A drone's rear arm is a moulded PA6-GF30 channel, open below, with motor wires inside. I need the piece that closes it for good and makes it a closed beam.

Distances are from the hinge axis, heights from the ground. The arm is 11 mm wide. Its underside lies at 36.8 up to 17.5, then at 33.8 at 21, 28.0 at 119, 27.3 at 124 and 25.6 at 138. The channel's half width is 3.1 at 15, growing to 4.1 at 45, then constant. A round knuckle of 18 mm stands on the axis, and a round pod of 29.4 mm at 153.2. Between knuckle and channel the arm's underside is closed, with a pocket in it centred at 11.4, 1.8 long, 3.8 wide and 1.7 deep. Out to 17.5 the hull's floor lies at 35.2.

In a hard landing, 60 N pushes up at 153 mm; near the root your piece then carries about 340 N of tension. The same piece serves left and right: 40,000 a year.

Upward load on the foot stretches the arm's underside, so this lid is a tension member and its joint must run the whole length. I make it of the arm's own PA6-GF30, moulded, so that the two weld together by ultrasound.

The plate is 1.3 mm thick, measured upright, and follows the arm's underside. Near the hinge that puts its lower face at 35.5, 0.3 mm above the hull's floor. At 340 N its section of about 14 mm² sees 24 MPa. Between 17.5 and 21 mm it slopes at 41°, which leaves it 1.0 mm thick measured square; if it took the whole 340 N there too, it would see about 42 MPa, still well under the 110 MPa or so that moist PA6-GF30 bears.

Two tongues, 1.6 mm high, run along the channel's walls. Each overlaps its wall by 0.3 mm; that is what melts in a shear weld. Their tops are bevelled to find the way in.

The tongues only start at 15.4 mm, so a tenon of 2.4 x 4.4 mm ties the end into the pocket in the arm's closed root. If it took the whole pull, it would see about 33 MPa in shear. The ends are hollowed to fit round knuckle and pod. The lid is symmetrical, so one mould serves both sides.

CAD program (FreeCAD, mm):

```python
"""Rear arm lid."""

import math
import FreeCAD as App
import Part
from FreeCAD import Vector

SIDES = (1, -1)  # left, right
MOTOR_X, MOTOR_Y = 175, 123
ARM_HALF = 5.5
ARM_WALL = 1.4
LID_T = 1.3
KNUCKLE_D = 18
POD_D = 29.4
POD_H = 10
HINGE = (42, 47, 35.5)
MOTOR = (MOTOR_X, MOTOR_Y, 35)
ROWS = [(3, 36.8), (17.5, 36.8), (21, 33.8), (119, 28), (124, 27.3), (138, 25.6), (143, 25.4)]  # distance from the hinge, foot of the arm
ARM_RIBS = (45, 72, 99)
ROOT_WALLS = [(15, 2.4), (ARM_RIBS[0], ARM_WALL), (ARM_RIBS[-1], ARM_WALL)]  # distance, side wall: the root is a closed section as far as the first
TONGUE, SHEAR_BITE = (1.2, 1.6), 0.3  # shear joint of a lid: width and height of a tongue, and what melts of it
TENON = (10.2, 12.6, -2.2, 2.2)  # ties the lid into the arm's closed root, between knuckle and channel


def along(line, at):
    """The height of a polyline at a place."""
    (a, p), (b, q) = next((pair for pair in zip(line, line[1:]) if at <= pair[1][0]), line[-2:])
    return p + (q - p) * (at - a) / (b - a)


def closed(half):
    """A symmetric outline from its left half."""
    return half + [(-x, z) for x, z in reversed(half)]


def rounded_box(x0, x1, y0, y1, r, z):
    """A closed wire around a rectangle with rounded corners, at height z."""
    k = r * (1 - math.sqrt(0.5))
    corners = [
        (Vector(x0, y0 + r, z), Vector(x0 + k, y0 + k, z), Vector(x0 + r, y0, z)),
        (Vector(x1 - r, y0, z), Vector(x1 - k, y0 + k, z), Vector(x1, y0 + r, z)),
        (Vector(x1, y1 - r, z), Vector(x1 - k, y1 - k, z), Vector(x1 - r, y1, z)),
        (Vector(x0 + r, y1, z), Vector(x0 + k, y1 - k, z), Vector(x0, y1 - r, z)),
    ]
    edges = []
    for (start, middle, end), following in zip(corners, corners[1:] + corners[:1]):
        edges.append(Part.Arc(start, middle, end).toShape())
        edges.append(Part.LineSegment(end, following[0]).toShape())
    return Part.Wire(edges)


def lengthwise(sections):
    """Outlines (across, z), each at its distance from the hinge."""
    wires = []
    for u, points in sections:
        corners = [Vector(u, y, z) for y, z in points]
        wires.append(Part.makePolygon(corners + corners[:1]))
    return Part.makeLoft(wires, True, True)


def channel_rows():
    """The rows of the beam from where its channel starts, with one more where the side walls stop thinning."""
    more = [(u, along(ROWS, u)) for u, _ in ROOT_WALLS[:2]]
    return sorted(more + [row for row in ROWS if row[0] > ROOT_WALLS[0][0]])


lid = lengthwise([(u, closed([(ARM_HALF - 0.9, foot - LID_T), (ARM_HALF, foot - 0.5), (ARM_HALF, foot)])) for u, foot in ROWS])

run = [(u + 0.4 * (not k), foot, ARM_HALF - along(ROOT_WALLS, u) + SHEAR_BITE) for k, (u, foot) in enumerate(channel_rows())]
width, height = TONGUE
tongue = [(-width, -0.4), (0, -0.4), (0, height - 0.5), (-SHEAR_BITE - 0.06, height), (-width, height)]  # from its outer face
tongues = [lengthwise([(u, [(side * (face + v), foot + dz) for v, dz in tongue]) for u, foot, face in run]) for side in SIDES]

x0, x1, y0, y1 = TENON
levels = []
for v, dz in tongue[1:4]:
    inset = -v
    levels.append(rounded_box(x0 + inset, x1 - inset, y0 + inset, y1 - inset, max(0.5 - inset, 0.2), ROWS[0][1] + dz))
tenon = Part.makeLoft(levels, True, True)

lid = lid.multiFuse(tongues + [tenon]).removeSplitter()

arm_length = math.dist(HINGE[:2], MOTOR[:2])
pod_foot = MOTOR[2] - POD_H
knuckle = Part.makeCylinder((KNUCKLE_D + 0.2) / 2, 10, Vector(0, 0, HINGE[2] - 5))
pod = Part.makeCylinder((POD_D + 0.3) / 2, 13, Vector(arm_length, 0, pod_foot - 5))
lid = lid.cut(knuckle).cut(pod).removeSplitter()

result = lid
Part.show(result)
```
